Please draw the front left door of the sprayer's engine bay; 50 are needed a year.

Work from the bay's lengthwise axis. The closed door continues the tank's outer surface, a radius of 680 mm. Its hinge line lies outside it, at 688 mm radius and 44.5° above horizontal. Below, it closes on a sill whose top is 12 mm above the axis and whose foot is 13 mm below. Between the neighbouring panels' joints there are 1,553 mm of length.

Two quarter-turn latches with 22 mm bodies hold it. Their tongues reach 48 mm down from the latch's centre to hook behind the sill. The cooler draws air through this door, but a bulkhead stands 268 mm behind the front joint, and no opening may lie behind it.

One person lifts the door by hand, so keep it under 15 kg. Chemical spray and dust are constant.

A single rolled skin is enough, because the curve itself stiffens it. I use 1.9 mm stainless 304, laser cut flat and rolled to 680 mm outside radius, then polished. It spans from 10 mm below the axis, over the sill, up to the hinge line: about 45° of arc. At 1,545 mm long it leaves 4 mm to each joint and weighs about 12 kg.

The latch holes are 22.4 mm, 110 mm from each end and 3.5° up. That is about 42 mm above the axis, so a 48 mm tongue reaches well behind the sill.

Fourteen round-ended slots, 170 x 14 mm, let air in at the front. They stand in two groups of seven, each slot stepped 9 mm back from the one below, and together open about 0.033 m². The last ends some 15 mm ahead of the bulkhead. Strips of nearly 10 mm between slots keep the sheet firm.

The model, in OpenSCAD:

```openscad
// Left engine door.

$fn = 96;

SKIN = 1.9;
TANK_R = 680;
TANK_Z = 1160;
ROOF_RAIL_X = 483;
DOOR_LOW = 1150;
DOOR_Y = [2581, 4126];
HINGE_D = 16;
LATCH_ANGLE = 3.5;
LATCH_INSET = 110;
LOUVRE_INSET = 110;

HINGE_X = ROOF_RAIL_X + HINGE_D / 2;
HINGE_ANGLE = acos(HINGE_X / (TANK_R + HINGE_D / 2));
length = DOOR_Y[1] - DOOR_Y[0];
louvre_end = -1;

function polar(r, degrees) = [r * cos(degrees), r * sin(degrees)];

function arc(r, first, last) =
    [for (i = [0:$fn]) polar(r, first + (last - first) * i / $fn)];

// A round-ended slot through a sheet, about the origin.
module slot(length, width) {
    linear_extrude(10, center = true)
        hull()
            for (side = [-1, 1])
                translate([side * (length - width) / 2, 0])
                    circle(d = width);
}

// A shell of outer radius r centred along y, between two angles counted from +x toward +z.
module rolled(r, t, first, last, length) {
    rotate([90, 0, 0])
        linear_extrude(length, center = true)
            polygon(concat(arc(r, first, last), arc(r - t, last, first)));
}

// The plane that touches a shell along y at that angle: x along the shell, z outward.
module radial(r, degrees, y) {
    rotate([0, -degrees, 0])
        translate([r, y, 0])
            rotate([90, 0, 90])
                children();
}

difference() {
    rolled(TANK_R, SKIN, asin((DOOR_LOW - TANK_Z) / TANK_R), HINGE_ANGLE + 0.08, length);

    for (side = [-1, 1])
        radial(TANK_R, LATCH_ANGLE, side * (length / 2 - LATCH_INSET))
            cylinder(d = 22.4, h = 10, center = true);

    // the cooler's intake
    for (first = [12, 29], i = [0:6])
        radial(TANK_R, first + 2 * i, louvre_end * (length / 2 - LOUVRE_INSET - 9 * i))
            slot(170, 14);
}
```
